Nine M8 screws clamp a robot's elbow casting to its reducer. The casting is soft aluminium, and the screws need help to keep their preload.

Requirements, from the joint axis:
- Screws on a 60 mm circle, in three groups centred at 60°, 180° and 300°, with 28° between neighbours. Heads are 13 mm across and 8 mm high.
- Tightening force about 26 kN each. The joint carries 612 N·m at peak by friction.
- Seat in the casting: a flat 76 mm across, with 9 mm screw holes and a 30 mm hole in the middle.
- A 25 mm gear shaft turns through the middle.
- The motor's spigot ends 15 mm above the seat.
- Grease; 1,000 a year.

Without a ring, each head would bear on the 69 mm² between 13 and 9 mm: 26 kN / 69 = 377 MPa, which crushes cast aluminium. One steel ring under all nine heads spreads the force. Its whole face is about 2,650 mm², which would make 88 MPa, but 4 mm of steel can't carry the force into the gaps between the groups. The middle screw of a group has only its own 28° of the ring, about 187 mm² without the hole: 26 kN / 187 = about 140 MPa. The casting's alloy, A356, takes that once it is heat-treated to T6, as it then yields at about 165 MPa or more.

It is laser-cut from 4 mm S355 and tumbled. With the 8 mm heads it stands 12 mm high, 3 mm short of the motor.

The outside is 75.5 mm, which drops into the 76 mm seat. The bore is 40 mm. Heads reach from 23.5 to 36.5 mm radius, so both edges back them fully, and the shaft has 7.5 mm of air. The nine holes are 9 mm.

The friction then holds 9 × 26 kN × 0.15 × 0.03 m = 1,050 N·m, 1.7 times the peak.

CAD program (build123d, mm):

```python
"""J3 bolt ring."""

import math
from collections import namedtuple
from types import SimpleNamespace as Sizes
from build123d import *

def polar(radius, angle, centre=(0, 0)):
    return centre[0] + radius * math.cos(math.radians(angle)), centre[1] + radius * math.sin(math.radians(angle))


def evenly(count, first=0):
    return [first + 360 * k / count for k in range(count)]


def circle_of(diameter, angles, centre=(0, 0)):
    return [polar(diameter / 2, angle, centre) for angle in angles]


def in_threes(*spread):
    """Angles in three groups, which lie between the cranks of a reducer."""
    return [middle + step for middle in evenly(3, 60) for step in spread]


CLEARANCE = {3: 3.4, 4: 4.5, 5: 5.5, 6: 6.6, 8: 9, 10: 11, 12: 13.5, 16: 18}
LEAD = 0.5
Gear = namedtuple("Gear", "module teeth shift thinned", defaults=[0, 0.03])
J2_REDUCER = Sizes(pilot=118, body=130, flange=165, flange_z=(15, 35), length=60, journal=104, race=122, bore=22,
                   pins=40, pin_circle=115, pin=4, throw=1, disc_z=19.5, disc=9.5, cam=26, post=20, posts=circle_of(72, in_threes(0)),
                   sun=Gear(1, 14, 0.3, 0.09), spur=Gear(1, 52, -0.3), dowel=(47, 0),
                   case_bolt=6, case_bolts=circle_of(147, evenly(16, 11.25)),
                   carrier_bolt=10, carrier_bolts=circle_of(80, in_threes(-26, 0, 26)))
J3_REDUCER = Sizes(pilot=94, body=108, flange=133, flange_z=(14, 30), length=54, journal=84, race=100, bore=17,
                   pins=40, pin_circle=92, pin=3.5, throw=0.8, disc_z=19, disc=7, cam=20, post=16, posts=circle_of(58, in_threes(0)),
                   sun=Gear(0.8, 15, 0.3, 0.05), spur=Gear(0.8, 51, -0.3), dowel=(34, 8),
                   case_bolt=5, case_bolts=circle_of(123, evenly(12, 15)),
                   carrier_bolt=8, carrier_bolts=circle_of(60, in_threes(-28, 0, 28)))
ACROSS = {"X": Plane.YZ, "Y": Plane.XZ, "Z": Plane.XY}


def toward(way):
    return Vector(*((axis == way[-1]) * (-1 if way[0] == "-" else 1) for axis in "XYZ"))


def across(way, level):
    plane = ACROSS[way[-1]]
    return Plane(toward(way[-1]) * level, plane.x_dir, plane.z_dir)


def frame(way, level, at=(0, 0), spin=0):
    """A place on the face at that level, with its z axis along the way."""
    plane = across(way, level)
    return Plane(plane.from_local_coords(at), plane.x_dir, toward(way)).location * Rot(0, 0, spin)


def outline(corners):
    """A face through corners (u, v) or (u, v, radius)."""
    points, arcs = [Vector(c[0], c[1]) for c in corners], []
    for k, corner in enumerate(corners):
        here = points[k]
        back, on = (points[k - 1] - here).normalized(), (points[(k + 1) % len(points)] - here).normalized()
        radius, half = corner[2] if len(corner) > 2 else 0, math.radians(back.get_angle(on)) / 2
        if radius:
            leg = radius / math.tan(half)
            arcs.append((here + back * leg, here + (back + on).normalized() * (radius / math.sin(half) - radius), here + on * leg))
        else:
            arcs.append((here,))
    edges = []
    for arc, following in zip(arcs, arcs[1:] + arcs[:1]):
        if len(arc) == 3:
            edges.append(Edge.make_three_point_arc(*arc))
        if (following[0] - arc[-1]).length > 1e-6:
            edges.append(Edge.make_line(arc[-1], following[0]))
    face = Face(Wire(edges))
    return face if face.normal_at().Z > 0 else outline(corners[::-1])


def oblong(u0, u1, v0, v1, radius=0):
    return outline([(u0, v0, radius), (u1, v0, radius), (u1, v1, radius), (u0, v1, radius)])


def disc(diameter, at=(0, 0)):
    return Face(Wire.make_circle(diameter / 2, Plane((*at, 0))))


def prism(axis, face, start, end, draft=0, edge=0):
    """The face drawn out along an axis, with draft, and with the edge at its far end rounded."""
    placed, way = across(axis, start) * face, toward(axis) * (end - start)
    placed = placed if placed.normal_at().dot(way) > 0 else -placed
    solid = Solid.extrude(placed, way)
    if draft:
        sides = [f for f in solid.faces() if abs(f.normal_at().dot(toward(axis))) < 0.5]
        solid = solid.draft(sides, Plane(placed.center(), z_dir=way), draft)
    if edge:
        solid = solid.fillet(edge, solid.faces().sort_by(Axis((0, 0, 0), way))[-1].edges())
    return solid


def spun(corners):
    """A solid about z through corners (diameter, z) or (diameter, z, radius)."""
    return Solid.revolve(Plane.XZ * outline([(c[0] / 2, *c[1:]) for c in corners]), 360, Axis.Z)


Flat = namedtuple("Flat", "name way top floor face")
Seat = namedtuple("Seat", "name way top floor d points fit lead", defaults=[False, LEAD])


def drilling(holes):
    """The drill of a set of holes, and how deep its full diameter goes."""
    depth = abs(holes.top - holes.floor)
    if holes.pitch:
        return round(holes.d - holes.pitch, 2), depth + 2 * holes.pitch
    return (holes.d - 0.2, depth + 1) if holes.kind == "reamed" else (holes.d, depth)


def machine(features):
    cutters = []
    for cut in features:
        if isinstance(cut, Flat):
            cutters.append(prism(cut.way[-1], cut.face, cut.top, cut.floor))
            continue
        depth = abs(cut.top - cut.floor)
        if isinstance(cut, Seat):
            mouth = [(cut.d + 2 * cut.lead, 0), (cut.d, -cut.lead)] if cut.fit else [(cut.d, 0)]
            tool = spun([(0, 0), *mouth, (cut.d, -depth), (0, -depth)])
        else:
            drill, deep = drilling(cut)
            wall = [(cut.d, -depth), (drill, -depth)] if drill < cut.d else []
            tool = spun([(0, 0), (cut.d, 0), *wall, (drill, -deep), (0, -deep - (cut.kind not in ("flat", "threaded")) * drill / 2 * math.tan(math.radians(20)))])
        cutters += [frame(cut.way, cut.top, at) * tool for at in cut.points]
    if cutters:
        add(cutters, mode=Mode.SUBTRACT)


Wall = namedtuple("Wall", "face holes flanges", defaults=[(), ()])


def bend_line(flange):
    run = Vector(flange.end) - Vector(flange.start)
    return Plane(flange.start, run, (0, 0, 1)).location, run.length


def fold(wall, thick, place):
    """Adds a wall and its flanges, bent with an inside radius of one thickness."""
    extrude(place * Face(wall.face.outer_wire(), [hole.outer_wire() for hole in wall.holes]), thick, Plane(place).z_dir)
    for flange in wall.flanges:
        edge, length = bend_line(flange)
        pivot = 2 * thick if flange.angle > 0 else -thick
        axis = Axis((0, 0, pivot), (flange.angle, 0, 0))
        add(place * edge * Solid.revolve(Plane.XZ * oblong(0, length, 0, thick), abs(flange.angle), axis))
        fold(flange.wall, thick, place * edge * Pos(0, 0, pivot) * Rot(flange.angle, 0, 0) * Pos(0, 0, -pivot))


def clear_holes(screw, points):
    return [disc(CLEARANCE[screw], at) for at in points]


BOLT_RING = {name: Wall(disc(outside), [disc(bore), *clear_holes(r.carrier_bolt, r.carrier_bolts)])
             for name, r, outside, bore in (("J2", J2_REDUCER, 98.5, 56), ("J3", J3_REDUCER, 75.5, 40))}
BOLT_RING_THICK = 4
wall = BOLT_RING["J3"]
thick = BOLT_RING_THICK
features = ()

with BuildPart() as part:
    fold(wall, thick, Location())
    machine(features)

result = part.part
```
